- Lifting propeller for a camera drone, turning anticlockwise seen from above.
- Sits on a motor's flat seat, 13 mm across, over a 5 mm shaft that stands 13.8 mm above the seat. An M5 flanged nut, 11.8 mm across and 6.4 mm high, holds it on and must be filled by the thread. Half of the propellers hang under their motors, with the seat above and the nut below.
- Nearest fixed part: a corner of the body's top plate, 104.6 mm from the shaft's axis.
- Up to 20 N of thrust at 19,000 rpm; about 5 N in hover, where efficiency matters most.
- Outdoors, −10 to 40 °C, with grit at take-off.
- 1,200 a year, plus spares.

At 1,200 a year a mould pays, and every piece comes out alike, which helps balance. Glass-filled nylon, PA6-GF30, is stiff enough for thin blades and tough against grit.

The radius is 101.5 mm, about 3 mm short of the top plate's corner. Tip speed at 19,000 rpm is 2π × 0.1015 × 317 = 202 m/s, well below the speed of sound. There are three blades. Their angle falls from 26° at 16 mm radius to 9° at the tip, because the tip moves six times as fast. Thickness falls from 2.3 mm to 1 mm over the same length, so material sits where bending is greatest. Edges are kept 0.6 mm thick so that the melt fills them.

Shaft and nut leave 7.4 mm for the hub, so it is 7 mm high, and 13.6 mm across to cover the seat. Six blind cores, 2.2 mm wide, keep its wall even, and its outside has draft both ways from the middle. The bore is cored and reamed to 5.03 mm, so that it centres on the shaft.

CAD program (CadQuery, mm):

```python
"""Propeller CCW."""

import math
import cadquery as cq

HUB_D, HUB_H, HUB_BORE, BLADES = 13.6, 7, 5.03, 3  # the bore is cored by the same mould half as the blades' faces, and reamed
BLADE = [(4.5, 3.6, -3.4, 3.6, 20, 3.6), (10, 5.6, -4.8, 3.5, 25, 3), (16, 7.6, -6.6, 3.3, 26, 2.5), (24, 9, -8.4, 3, 24, 2.2),
         (35, 9, -9.2, 2.7, 21, 2), (50, 8, -8.5, 2.1, 18, 1.7), (70, 6.5, -6.8, 1.4, 14, 1.4), (88, 5.1, -5.1, 0.9, 11, 1.15),
         (97, 4.1, -4.2, 0.6, 10, 1.05), (101.5, 2, -3.8, 0.4, 9, 1)]
HUB_CORES, HUB_CORE = 6, (2.2, 5.3)  # they keep the hub's wall even
HUB_DRAFT = 0.05  # each way from the hub's middle
BLADE_EDGE, BLADE_CAMBER = 0.6, 0.03


def camber_line(row, hand, lift=0):
    """Seven points of a blade section's mean line, from trailing to leading edge; lift is the share of the thickness that is added."""
    _, lead, trail, z, angle, thick = row
    points = []
    for k in range(7):
        s = k / 6
        y = trail + (lead - trail) * s
        bulge = 4 * (y - trail) * (lead - y) / (lead - trail) ** 2
        height = z + (y - (lead + trail) / 2) * math.tan(math.radians(angle)) + BLADE_CAMBER * (lead - trail) * bulge
        points.append((hand * y, height + lift * (BLADE_EDGE + (thick - BLADE_EDGE) * bulge * (0.7 + 0.6 * s))))
    return points


def blade(hand):
    sections = []
    for row in BLADE:
        back, face = (camber_line(row, hand, lift=lift) for lift in (0.5, -0.5))
        section = (
            cq.Workplane("YZ", origin=(row[0], 0, 0))
            .spline(back)
            .lineTo(*face[-1])
            .spline(face[-2::-1], includeCurrent=True)
            .close()
        )
        sections.append(section.val())
    return cq.Workplane(obj=cq.Solid.makeLoft(sections))


def hub():
    r = HUB_D / 2
    return (
        cq.Workplane("XZ")
        .polyline([(HUB_BORE / 2, 0), (r - HUB_DRAFT, 0), (r, HUB_H / 2), (r - HUB_DRAFT, HUB_H), (HUB_BORE / 2, HUB_H)])
        .close()
        .revolve(360, (0, 0, 0), (0, 1, 0))
    )


hand = 1

part = hub().rotate((0, 0, 0), (0, 0, 1), 180 / BLADES)
one_blade = blade(hand)
for i in range(BLADES):
    part = part.union(one_blade.rotate((0, 0, 0), (0, 0, 1), i * 360 / BLADES))

cores = (
    cq.Workplane("XY")
    .polarArray((HUB_D + HUB_BORE) / 4, 0, 360, HUB_CORES)
    .circle(HUB_CORE[0] / 2)
    .extrude(HUB_CORE[1])
)

result = part.cut(cores)
```
